At each end of a servo motor's stator, a needle winds wire round twelve steel teeth. One insulating piece per end must guide the wire and keep it off the steel. Heights are from the core's end face, radii from the axis.

- Teeth: 14 wide, from radius 47.5 to 71.7. Paper cuffs, 0.25 thick, stand 3.5 high on both sides of each.
- Coil: 34 turns of wire 1.62 thick, at a pitch of 1.85, in four layers that are 12, 12, 6 and 6 rows wide, counted inward from radius 69.5. Over the teeth's ends the last layer rides 0.8 higher than its pitch.
- Each phase fills every third tooth with one uncut wire. Where wires of the three phases pass between coils, they keep 3 apart.
- Room: diameters 92 to 158, up to 25 high, but only 15 high within diameter 108. At the rear end, where no wire passes from coil to coil, it is only 14 high beyond diameter 151.
- 155 °C, varnished and baked.
- 12,000 a year.

Twelve saddles and a ring wall in one moulding place every turn and every crossing wire. PPS with 40 % glass stands the winding's heat and the baking.

Each saddle is 14 wide, so it sits between the paper cuffs, and 10 high with a rounded crown that the wire can follow. The cheek at the bore is 14 high. The two full layers end at 13.5, so it holds them; the short upper layers stay near the wall and don't need it.

The wall is 149.2 across, 2 thick and 21 high, above the coil's top at 18. Each tooth has a deep notch with its floor at 4 and a shallow one at 17. A wire leaves by the shallow notch and enters its next coil by a deep one, so the phases slope down side by side round the outside without crossing. The saddles are hollow from below, which keeps the walls even, and the faces have draft.

The model, in CadQuery:

```python
"""End insulator. Its saddles sit between the liners' cuffs. The wire enters a coil by a deep notch in the wall and leaves it by a shallow one."""

import math
import cadquery as cq

DRAFT = 1.0
SLOTS = 12
TOOTH_W = 14
ENAMEL_D = 1.62
WIRE_PITCH = 1.85
LAYER_ROWS = (12, 12, 6, 6)
OUTER_ROW = 69.5
LINER_T = 0.25
WALL_D, WALL_H, INSULATOR_WALL, SADDLE_H, SADDLE_R, CHEEK_H, CHEEK_AT = 149.2, 21, 2, 10, 6.8, 14, 46.4
NOTCH_W, DEEP_NOTCH, SHALLOW_NOTCH = 6, 4, 17  # the notches' width, and their floors over the core


def lean(height, angle):
    return height * math.tan(math.radians(angle))


def layer_offset(layer):
    """From a tooth's middle to the middle of a layer of wire."""
    return TOOTH_W / 2 + LINER_T + ENAMEL_D / 2 + layer * WIRE_PITCH


def saddle_section(inset=0.0):
    half, top = TOOTH_W / 2 - inset, SADDLE_H - inset
    crown = half - lean(top, DRAFT)
    points = [(-half, 0), (half, 0), (crown, top), (-crown, top), (-half, 0)]
    return cq.Sketch().polygon(points).vertices(">Y").fillet(SADDLE_R - inset)


def saddle_hollow():
    """The mould's core hollows each saddle from below."""
    start, end = CHEEK_AT + INSULATOR_WALL + 0.2, WALL_D / 2 - INSULATOR_WALL - 0.4
    core = cq.Workplane("YZ").placeSketch(saddle_section(INSULATOR_WALL)).extrude(WALL_D / 2)
    return (
        cq.Workplane("XY")
        .center((start + end) / 2, 0)
        .rect(end - start, TOOTH_W)
        .extrude(SADDLE_H, taper=DRAFT)
        .intersect(core)
    )


def saddle():
    """It carries a coil over the end of its tooth, between a cheek at the bore and a rib on the wall."""
    start, end, rib = CHEEK_AT + INSULATOR_WALL / 2, (WALL_D - INSULATOR_WALL) / 2, OUTER_ROW + ENAMEL_D / 2
    part = cq.Workplane("YZ", origin=(start, 0, 0)).placeSketch(saddle_section()).extrude(end - start)
    for middle, size, height in ((start, (INSULATOR_WALL, TOOTH_W), CHEEK_H), ((rib + end) / 2, (end - rib, INSULATOR_WALL), SHALLOW_NOTCH)):
        part = part.union(cq.Workplane("XY").center(middle, 0).rect(*size).extrude(height, taper=DRAFT))
    return part


def around(part):
    """One copy of the part for each slot."""
    shape = part.val()
    return cq.Workplane("XY").polarArray(0, 0, 360, SLOTS).eachpoint(lambda loc: shape.moved(loc))


r, slope = WALL_D / 2, lean(WALL_H, DRAFT / 2 + 0.1)
insulator = (
    cq.Workplane("XZ")
    .polyline([(r - INSULATOR_WALL, 0), (r, 0), (r - slope, WALL_H), (r - INSULATOR_WALL + slope, WALL_H)])
    .close()
    .revolve(360, (0, 0, 0), (0, 1, 0))
)
for floor, y in ((DEEP_NOTCH, layer_offset(0) + 1.5), (SHALLOW_NOTCH, -layer_offset(len(LAYER_ROWS) - 1) - 1.5)):
    notch = (
        cq.Workplane("XY", origin=(0, 0, floor))
        .center(r - INSULATOR_WALL, y)
        .rect(4 * INSULATOR_WALL, NOTCH_W)
        .extrude(WALL_H, taper=-DRAFT)
    )
    insulator = insulator.cut(around(notch))
insulator = insulator.union(around(saddle())).cut(around(saddle_hollow()))

result = insulator
```
